When the gripper of a water-hydraulic teaching arm has closed, a sprung piston in this cylinder takes the surplus water and so limits the squeeze; pupils should see it move. All lengths run from the piston's end at rest: the piston is 6.2 mm long and 9.2 mm across, with a 2 mm seal cord in a 6.2 mm groove, and behind it a spring fills 30.9 mm up to the inner face of a cap, which stands 0.1 mm off the mouth, has a 12 mm bore and holds by two opposite windows, 3.4 mm wide and 0.8 to 4.1 mm behind the mouth. Two deck cradles at 8 and 28 mm, bored 11.85 mm with 11.4 mm necks, take it from above, two 4 × 2.5 mm tubes arrive at the closed end so that the water passes through, and the pressure reaches 3.6 bar while the spring presses the cap with 22 N. The yearly need is 50,000.

Clear blue polycarbonate shows the piston at work. The cord needs a gap of about 1.6 mm, which gives a 9.4 mm bore, and the cradles give an 11.8 mm outside. The 1.2 mm wall sees only 0.36 × 4.7 / 1.2 = 1.4 MPa. Piston and spring together set the mouth at 37 mm. A polished core forms the bore without draft, and the mouth flares to let the seal in.

Both nipples stand on the end wall, parallel and 6.8 mm apart. One slide with two pins can then core both ports, and the two tubes fit side by side.

For the cap I use two barbs, 3 mm wide and 0.55 mm high, ramped toward the mouth. They overlap the cap's bore by 0.4 mm, so 22 N spreads over 2.4 mm², about 9 MPa. Their crests are curved like that bore, so they bear over their whole width.

The model, in CadQuery:

```python
"""Buffer barrel."""

import cadquery as cq

WALL = 1.6
NIPPLE_D = 3.15
NIPPLE_BARB = 3.5
NIPPLE_TIP = 2.3
NIPPLE_LENGTH = 5.5
PORT_D = 1.1
SLIM = (9.4, 11.8)
MOUTH_FLARE, MOUTH_LEAD = 0.6, 1.6  # each mouth is wider than the ring that enters it
BUFFER_MOUTH = 37
BUFFER_BARB = 0.55  # over the barrel, for its cap
BUFFER_PORTS = (3.4, -3.4)


def spun(profile, at=(0, 0, 0), way=(1, 0, 0)):
    """A profile of (along, radius), revolved about a line."""
    plane = cq.Plane(origin=at, xDir=way, normal=(0, 0, 1))
    return cq.Workplane(plane).polyline(profile).close().revolve(360, (0, 0, 0), (1, 0, 0))


def barrel_bore(size, floor, mouth):
    bore = size[0] / 2
    return spun([(floor, 0), (mouth, 0), (mouth, bore + MOUTH_FLARE), (mouth - MOUTH_LEAD, bore), (floor, bore)])


def barrel_tube(size, floor, mouth):
    tube = spun([(floor - WALL, 0), (floor - WALL + 0.4, size[1] / 2), (mouth, size[1] / 2), (mouth, 0)])
    return tube.edges("%CIRCLE").edges("<X").fillet(0.7).cut(barrel_bore(size, floor, mouth))


def nipple(body, start, way, root):
    """A barbed tube nipple that stands root from start, and its port. Its tip is smaller than the tube's bore."""
    tip, shank = root + NIPPLE_LENGTH, NIPPLE_D / 2
    stem = spun(
        [
            (root - 1.1, 0),
            (root - 1.1, shank + 0.15),
            (root + 0.3, shank + 0.15),
            (root + 0.9, shank),
            (tip - 2.4, shank),
            (tip - 2.4, NIPPLE_BARB / 2),
            (tip - 0.8, shank),
            (tip, NIPPLE_TIP / 2),
            (tip, 0),
        ],
        start,
        way,
    )
    port = cq.Workplane(cq.Plane(origin=start, xDir=(0, 1, 0), normal=way)).circle(PORT_D / 2).extrude(tip + 1)
    return body.union(stem).cut(port)


crest = SLIM[1] / 2 + BUFFER_BARB
barb = [(BUFFER_MOUTH - 4, 5.5), (BUFFER_MOUTH - 4, crest), (BUFFER_MOUTH - 3.2, crest), (BUFFER_MOUTH - 1, 5.5)]

barrel = barrel_tube(SLIM, 0, BUFFER_MOUTH)
barbs = spun(barb).intersect(cq.Workplane("XY", origin=(BUFFER_MOUTH, 0, 0)).box(20, 18, 3))
barrel = barrel.union(barbs)  # two barbs, curved like the cap's bore
for y in BUFFER_PORTS:  # parallel, so that one slide cores both
    barrel = nipple(barrel, (0, y, 0), (-1, 0, 0), WALL)

result = barrel
```
